- A robot's hollow upper arm has an access opening over its shoulder joint. This part closes it, and is removed to reach the joint's bolts and cables.
- Datum: the shoulder axis, x across the arm, z along it. The opening is an oblong of 104 mm radius about (0, 0) and (0, 100), in a flat machined face.
- A foam gasket lies round it in a rebate whose outer edge has a radius of 117.5 mm; the lid must press it level with the face.
- M6 threads, 13.5 mm deep, at (±61.5, −106.5), (±123, 0), (±123, 100) and (±61.5, 206.5).
- Inside pressure: under 0.05 bar. Outside: solvent mist and cleaning.
- A fitter handles it with bare hands.
- 300 a year.

Flat face, flat lid: nothing here needs a casting or a bend. I cut it by laser from 4 mm 5052-H32 sheet, which needs no tooling and resists damp and solvents under its paint.

The load is small. The sealed area is about 0.067 m², so 0.05 bar lifts with 335 N, or 42 N a screw. The thickness serves flatness instead: the screws are up to 123 mm apart, and the sheet must keep the foam pressed between them.

The outline is an oblong of 124 mm radius, just outside the screw circle, with a round ear of 7.5 mm radius at each screw. The ears give every head full support without widening the whole lid. The holes are 6.6 mm.

The outline is chamfered 0.4 mm on both faces, for the fitter's hands and so that paint holds on the edge.

The model, in build123d:

```python
"""Shoulder lid. The origin is on the shoulder axis, in the face that lies on the arm; y runs along the arm (the brief's z), and z points outward."""

import math
from types import SimpleNamespace as Sizes
from build123d import *

def polar(radius, angle):
    return (radius * math.cos(math.radians(angle)), radius * math.sin(math.radians(angle)))


def both_sides(points):
    """The points, then their mirror images about x = 0 in reverse, so that an outline closes."""
    return [*points, *((-x, y) for x, y in reversed(points) if x)]


CLEAR = {3: 3.4, 4: 4.5, 5: 5.5, 6: 6.6, 8: 9, 10: 11, 12: 13.5}
EDGE = 0.4
SHOULDER_LID = Sizes(radius=123, low=0, high=100, face=-390, mouth=104)
SHOULDER_LID.holes = both_sides([(x, z + lift) for angles, lift in (((-60, 0), SHOULDER_LID.low), ((0, 60), SHOULDER_LID.high))
                                 for x, z in (polar(SHOULDER_LID.radius, a) for a in angles)])
LID_SHEET = 4
FLIP = Rot(180, 0, 0)
HOME = Location()


def lift(z):
    return Pos(0, 0, z)


def oblong(a, b, radius, radius_b=None):
    """Two circles and the tangents between them."""
    radius_b = radius_b or radius
    way = math.degrees(math.atan2(b[1] - a[1], b[0] - a[0]))
    side = math.degrees(math.acos((radius - radius_b) / math.dist(a, b)))
    near = [Vector(a) + Vector(polar(radius, way + turn)) for turn in (side, 180, -side)]
    far = [Vector(b) + Vector(polar(radius_b, way + turn)) for turn in (-side, 0, side)]
    with BuildSketch() as sketch:
        with BuildLine():
            ThreePointArc(*near)
            Line(near[2], far[0])
            ThreePointArc(*far)
            Line(far[2], near[0])
        make_face()
    return sketch.face()


def raised(face, start, end, at=HOME, draft=0, mode=Mode.ADD):
    """Extrudes a sketch from one height of a frame to another."""
    sketch = face if (face.normal_at().Z > 0) == (end > start) else -face
    extrude(at * lift(start) * sketch, abs(end - start), taper=draft, mode=mode)


def near(a, b):
    return abs(a - b) < 0.01


def lands(shape, at):
    """The large faces of a piece that lie in a frame's z = 0 and look along its z axis."""
    plane = Plane(at)
    faces = [face for face in shape.faces().filter_by(GeomType.PLANE) if face.normal_at().dot(plane.z_dir) > 0.9999 and near(plane.to_local_coords(face.center()).Z, 0)]
    return [face for face in faces if 2 * face.area > max(other.area for other in faces)]


def edges_broken(shape, *frames):
    """Chamfers the outline of the large face in each frame."""
    for frame in frames:
        chamfer([edge for face in lands(shape, frame) for edge in face.outer_wire().edges()], EDGE)


def lid_outline(lid, grow):
    with BuildSketch() as sketch:
        add(oblong((0, lid.low), (0, lid.high), lid.radius + grow))
        with Locations(*lid.holes):
            Circle(7 + grow / 2)
    return sketch.face()


def flat(outline, openings=(), holes=()):
    with BuildSketch() as sketch:
        add(outline)
        for opening in openings:
            add(opening, mode=Mode.SUBTRACT)
        for diameter, points in holes:
            with Locations(*points):
                Circle(diameter / 2, mode=Mode.SUBTRACT)
    return sketch.face()


def lid_face(lid):
    return flat(lid_outline(lid, 1), holes=[(CLEAR[6], lid.holes)])


lid = SHOULDER_LID

with BuildPart() as part:
    raised(lid_face(lid), 0, LID_SHEET)
    edges_broken(part, FLIP, lift(LID_SHEET))

result = part.part
```
